- Hangs a robot's wrist on the drive that twists the forearm. Datum: centre of that drive's output face; z negative toward the hand.
- Output: 28 mm face, 11 mm pilot standing 2 mm high, six M3 threads on a 19 mm circle, the first 30 degrees from x.
- Two side plates carry the wrist: inner faces x ±30, 4.5 mm holes at y ±9, z −37 and −48.
- A cable comes down the axis in a bush of 8 mm outside diameter.
- The wrist's motor fills the width from z −54.5 down.
- Covers leave 32 mm radius at the top, widening to x ±38 at z −25.
- Loads: 21 Nm bending in any direction, 11 Nm twist.
- Needed: 100 a year.

An arch joins a small round output to two plates 60 mm apart and leaves its middle open for the cable. It is milled from 6061 in one piece, 30 mm deep, and anodised.

The crown is 8 mm thick. When the hand's load bends the wrist sideways, each leg takes half of the 21 Nm. At the edge of the output's face that gives 10.5 Nm on a 30 × 8 mm section, or 33 MPa.

The legs slope outward under the covers. They are 7.8 mm thick just below the crown and 9 mm at the plates, enough for M4 threads right through. They end at z −53, 1.5 mm above the motor. An 8 mm hole in the crown takes the cable's bush, and the inner corners are rounded to 4.5 mm.

The model, in FreeCAD:

```python
"""Wrist yoke. The output's face lies at z = -115 here, not at z = 0 as in the brief."""

import math
import FreeCAD as App
import Part
from FreeCAD import Vector

FOREARM_TWIST = 115
CLEAR = {2: 2.4, 2.5: 2.9, 3: 3.4, 4: 4.5, 5: 5.5, 6: 6.6, 8: 9, 10: 11}
PILOT_H, LEAD_IN = 2, 0.5
SMALL = dict(out_pcd=19, out_m=3, out_angles=range(30, 360, 60), pilot=11)
WRIST_CHEEK_X, YOKE_SCREWS = (30, 35), [(y, z) for y in (-9, 9) for z in (-152, -163)]
X, Y, Z = Vector(1, 0, 0), Vector(0, 1, 0), Vector(0, 0, 1)


def polar(radius, angle):
    return radius * math.cos(math.radians(angle)), radius * math.sin(math.radians(angle))


def circle_of(diameter, angles):
    return [polar(diameter / 2, a) for a in angles]


def mirrored(half):
    """A whole outline from the points of its right half."""
    return [*half, *[(-p[0], *p[1:]) for p in reversed(half)]]


def rod(diameter, at, way, length):
    return Part.makeCylinder(diameter / 2, length, at, way)


def seat(at, way, diameter, depth):
    """A bored seat with its lead-in."""
    lead_in = Part.makeCone(diameter / 2 + LEAD_IN, diameter / 2, LEAD_IN, at, way)
    return lead_in.fuse(rod(diameter, at + way * LEAD_IN, way, depth - LEAD_IN))


def output_face(m, at, way, depth):
    """Pilot, cable way and screw holes of the face that an output at this point drives."""
    holes = [seat(at, way, m["pilot"], PILOT_H + 0.5), rod(m["pilot"] - 3, at, way, depth)]
    for x, y in circle_of(m["out_pcd"], m["out_angles"]):
        holes.append(rod(CLEAR[m["out_m"]], at + Vector(x, y, 0), way, depth))
    return holes


x, top = WRIST_CHEEK_X[0], -FOREARM_TWIST
points = [Vector(u, -15, v) for u, v in mirrored([(15, top - 8), (21, -142), (21, -168), (x, -168), (x, -140), (20, top)])]
yoke = Part.Face(Part.makePolygon(points + points[:1])).extrude(Y * 30)

# Inner corners of the fork
corners = [Vector(side * u, 0, v) for side in (-1, 1) for u, v in ((15, top - 8), (21, -142))]
yoke = yoke.makeFillet(4.5, [e for e in yoke.Edges if any((e.CenterOfMass - c).Length < 0.01 for c in corners)])

holes = output_face(SMALL, Vector(0, 0, top), Z * -1, 8)
for side in (-1, 1):
    # Tapped holes
    holes += [rod(4, Vector(side * x, y, z), X * -side, x - 21) for y, z in YOKE_SCREWS]
for hole in holes:
    yoke = yoke.cut(hole)

result = yoke
Part.show(result)
```
